Two cams in each lid of a PCR cycler, one a side, lock it under fixed hooks and turn a crank. One part should fit both sides.
- Datum: pivot axis and the handle's inner face. Depths run from that face toward the lid. Angles run forward from straight down, handle flat.
- The bush's bore tapers from 25.2 mm at depth 7 to 25.1 at 12. A 25 x 35 mm wave washer on its flange, at depth 7, needs 1.2 mm.
- The hook is 24 mm long fore and aft, at depths 2.9 to 7.5, its underside 21 mm below the axis. Under both ends a bevel of 29 degrees takes off the last 1.5 mm. It holds up to 69 N until the handle has risen 61 degrees and must be free at 72.
- A 5 mm crank pin sits at radius 8, -5 degrees.
- An M3 screw on the axis, through the handle, holds the cam to it.
- At 72 degrees a sprung 4.5 mm ball, at radius 25.25 and 117 degrees, holds the cam. It springs out to depth 3.95.
- 20,000 closings; 15,000 a year.

Rim, journal, washer seat and detent sit on one small piece, needed 15,000 times a year, so it is die cast in zinc and nickel plated. Only the pin and screw holes are drilled.

The rim's inner radius is 23.5 mm. It meets the hook at √(23.5² - 21²) = 10.5 mm either side of the middle, near both ends. It stands 5.2 mm from the handle and so reaches 2.3 mm under the hook. The rim spans 166 degrees, and its rear end lies at -38. Chamfered ends lead it in and leave the full radius to -32. That follows the hook's front bevel, which ends at 31 degrees, and so holds until the handle has risen about 62. The rim's tip clears the hook at about 67.

The journal has the bush's taper of 0.5 degrees, which keeps 0.35 mm of play along its whole length. It is hollow, with walls of 2.1 to 2.5 mm, as a solid 25 mm plug would shrink and leave pores.

A 90 degree notch in the middle of the rim takes the ball. Two crank-pin holes, 50 degrees either side of that notch, let one casting serve left and right.

CAD program (CadQuery, mm):

```python
"""Latch cam. Its rim runs under the hook. z = 0 lies on the handle's inner face, and z runs toward the lid; x points at the notch, 45 degrees forward of straight down with the handle flat. Each pin hole serves one side, so one cam fits both."""

from math import cos, radians, sin, sqrt, tan
import cadquery as cq

SEAT_X = 38
SLIP = 0.02
CAM_R, RIM_R, RIM_SPAN, RIM_H, CAM_X, CAM_L, JOURNAL = 27, 23.5, 83, 5.2, 46.5, 12.2, 25
CRANK, PAST_CENTRE, CRANK_PIN = 8, 5, 5
CAM_PINS = [(CRANK * cos(radians(a)), CRANK * sin(radians(a))) for a in (-45 - PAST_CENTRE, 45 + PAST_CENTRE)]
BALL_PLUNGER_NOSE = 4.5
DETENT = 1.1


def slope(degrees):
    return tan(radians(degrees))


def ray(r, a):
    return (r * cos(radians(a)), r * sin(radians(a)))


def peg(z0, z1, d, draft):
    """A boss or hole of diameter d at z0, which widens by its draft toward z1."""
    h = abs(z1 - z0)
    way = cq.Vector(0, 0, 1 if z1 > z0 else -1)
    return cq.Workplane(obj=cq.Solid.makeCone(d / 2, d / 2 + h * slope(draft), h, cq.Vector(0, 0, z0), way))


def pocket(z, inset, side):
    """Outline of the pocket between the two crank arms (side 1) or behind them (side -1)."""
    a = radians(45 + PAST_CENTRE)
    wall, arm, boss = JOURNAL / 2 - 2.2 - inset, 3 + inset, 3.9 + inset

    def beside(along, off):
        return (along * cos(a) + side * off * sin(a), along * sin(a) - side * off * cos(a))

    def flip(p):
        return (p[0], -p[1])

    reach = (wall**2 + CRANK**2 - boss**2) / (2 * CRANK)
    start = (arm / sin(a), 0) if side > 0 else beside(0, arm)
    neck = beside(CRANK - sqrt(boss**2 - arm**2), arm)
    swell = beside(CRANK, boss)
    end = beside(reach, sqrt(wall**2 - reach**2))
    path = (
        cq.Workplane("XY", origin=(0, 0, z))
        .moveTo(*start)
        .lineTo(*neck)
        .threePointArc(swell, end)
        .threePointArc((side * wall, 0), flip(end))
        .threePointArc(flip(swell), flip(neck))
    )
    if side < 0:
        path = path.lineTo(*flip(start)).threePointArc((-arm, 0), start)
    return path.close().val()


web, hub, notch = 1.8, CAM_X - SEAT_X - 2.7, DETENT + (sqrt(2) - 1) * BALL_PLUNGER_NOSE / 2
sector = [(0, 0), ray(40, -RIM_SPAN), (40, -40), (40, 40), ray(40, RIM_SPAN), (0, 0)]

plate = cq.Sketch().circle(CAM_R).polygon(sector, mode="i").circle(20).clean()
cam = cq.Workplane("XY").placeSketch(plate).extrude(web)

rim = cq.Sketch().circle(CAM_R).circle(RIM_R, mode="s").polygon(sector, mode="i")
for s in (-1, 1):  # lead-in
    lead = [ray(RIM_R - 0.6, s * (RIM_SPAN - 10)), ray(RIM_R + 1.6, s * (RIM_SPAN + 1)), ray(RIM_R - 3, s * (RIM_SPAN + 1))]
    rim = rim.polygon(lead + lead[:1], mode="s")
cam = cam.union(cq.Workplane("XY", origin=(0, 0, web)).placeSketch(rim.clean()).extrude(RIM_H - web, taper=1))

# for the plunger's ball
cam = cam.cut(
    cq.Workplane("YZ", origin=(RIM_R - 1, 0, 0))
    .polyline([(-notch, RIM_H), (0, RIM_H - notch), (notch, RIM_H)])
    .close()
    .extrude(CAM_R - RIM_R + 2)
)

cam = cam.union(peg(hub, web, 35, 2))  # the wave washer bears on this ring
cam = cam.cut(peg(web, hub, 29, 2))
cam = cam.union(peg(CAM_L, web, JOURNAL - 0.25, 0.5))

for side in (1, -1):
    outlines = [pocket(CAM_L, 0, side), pocket(web, (CAM_L - web) * slope(2), side)]
    cam = cam.cut(cq.Workplane(obj=cq.Solid.makeLoft(outlines, True)))

for places, d in ((CAM_PINS, CRANK_PIN + SLIP), ([(0, 0)], 3)):
    cam = cam.cut(cq.Workplane("XY").pushPoints(places).circle(d / 2).extrude(CAM_L))

result = cam
```
